Body of a two-jaw gripper for microplates. Datum: motor axis and the motor's mounting face; x is the jaws' direction.

- Motor above: 22 mm pilot, 2 mm high; four M3 threads on a 31 mm square; shaft reaching 11 mm down.
- Pinion on the shaft: 10 mm across, 7 mm wide, centred 6 mm down.
- Two racks, 5.95 mm round and 48 mm long, 6 mm down. They enter from opposite ends at y +7 and -7.
- Each jaw also has a 4 mm guide rod, 40 mm long with a 7 mm head, at y -25 and +25, 6 mm down. A 6 mm spring, 20 mm long when shut, sits under the head and pulls the jaw in with 5 N.
- The jaws rest against the part 37 mm from the axis and open 6.5 mm each.
- A bridge above is held by four M3 screws at x ±32.5, y ±14.
- Must slide for years without care. 400 a year.

Racks, rods, springs and pinion all fit inside one block, 74 x 66 x 12 mm, so no separate guides have to be lined up. I mill it from 6061 and bore it from both ends.

The rack bores are 6 mm and 49 mm deep. Even with the jaws open, 41.5 mm of rack stays in its bore. An 11 mm hole in the middle lets the pinion in, and it cuts into both rack bores, where the teeth mesh.

Each rod slides in 20 mm of 4.1 mm bore. Beyond that the hole widens to 7.5 mm for the spring and the rod's head, and the step is the spring's seat.

Anodising gives the bores a wearing surface. Motor and bridge screws go in from below. The bridge screws' heads are fully sunk; the motor's stand 1 mm proud.

The thinnest place is where the motor's pilot recess, 2.2 mm deep, passes over the rack bores: 0.8 mm is left. It carries no load, but it needs a light last cut.

The model, in FreeCAD:

```python
"""Gripper base."""

import FreeCAD as App
import Part
from FreeCAD import Vector

NEMA = {17: (42, 31, 3), 11: (28, 23, 2.5)}  # body, hole spacing, thread
PILOT_D = 22
GRIP_L = 74
GRIP_W = 66
GRIP_T = 12
YOKE_X = 32.5
YOKE_SCREWS = [(x, y) for x in (-YOKE_X, YOKE_X) for y in (-14, 14)]
RACK_Y = 7
RACK_L = 48
ROD_Y = -25
ROD_L = 40
JAW_SPRING_L = 20
X = Vector(1, 0, 0)
Z = Vector(0, 0, 1)
SIDES, ORIGIN = (-1, 1), [(0, 0, 0)]


def grid(dx, dy):
    return [(i * dx / 2, j * dy / 2) for i in SIDES for j in SIDES]


def level(points, z):
    return [(x, y, z) for x, y in points]


def holes(shape, points, way, d, depth, counterbore):
    for p in points:
        shape = shape.cut(Part.makeCylinder(d / 2, depth, Vector(*p), way))
        shape = shape.cut(Part.makeCylinder(counterbore[0] / 2, counterbore[1], Vector(*p), way))
    return shape


def motor_holes(size):
    return grid(NEMA[size][1], NEMA[size][1])


base = Part.makeBox(GRIP_L, GRIP_W, GRIP_T, Vector(-GRIP_L / 2, -GRIP_W / 2, -GRIP_T))
corners = [e for e in base.Edges if abs(e.CenterOfMass.z + GRIP_T / 2) < 0.01]
base = base.makeFillet(1, corners)
base = holes(base, ORIGIN, -Z, 11, GRIP_T, (PILOT_D + 0.05, 2.2))
base = holes(base, level(motor_holes(17), -GRIP_T), Z, 3.4, GRIP_T, (6.2, 2))
base = holes(base, level(YOKE_SCREWS, -GRIP_T), Z, 3.4, GRIP_T, (6.2, 4))
for s in SIDES:
    base = holes(base, [(s * GRIP_L / 2, s * RACK_Y, -GRIP_T / 2)], X * -s, 5.8, RACK_L + 3, (6, RACK_L + 1))
    base = holes(base, [(-s * GRIP_L / 2, s * ROD_Y, -GRIP_T / 2)], X * s, 4.1, GRIP_L, (7.5, GRIP_L - ROD_L + JAW_SPRING_L))

result = base.removeSplitter()
Part.show(result)
```
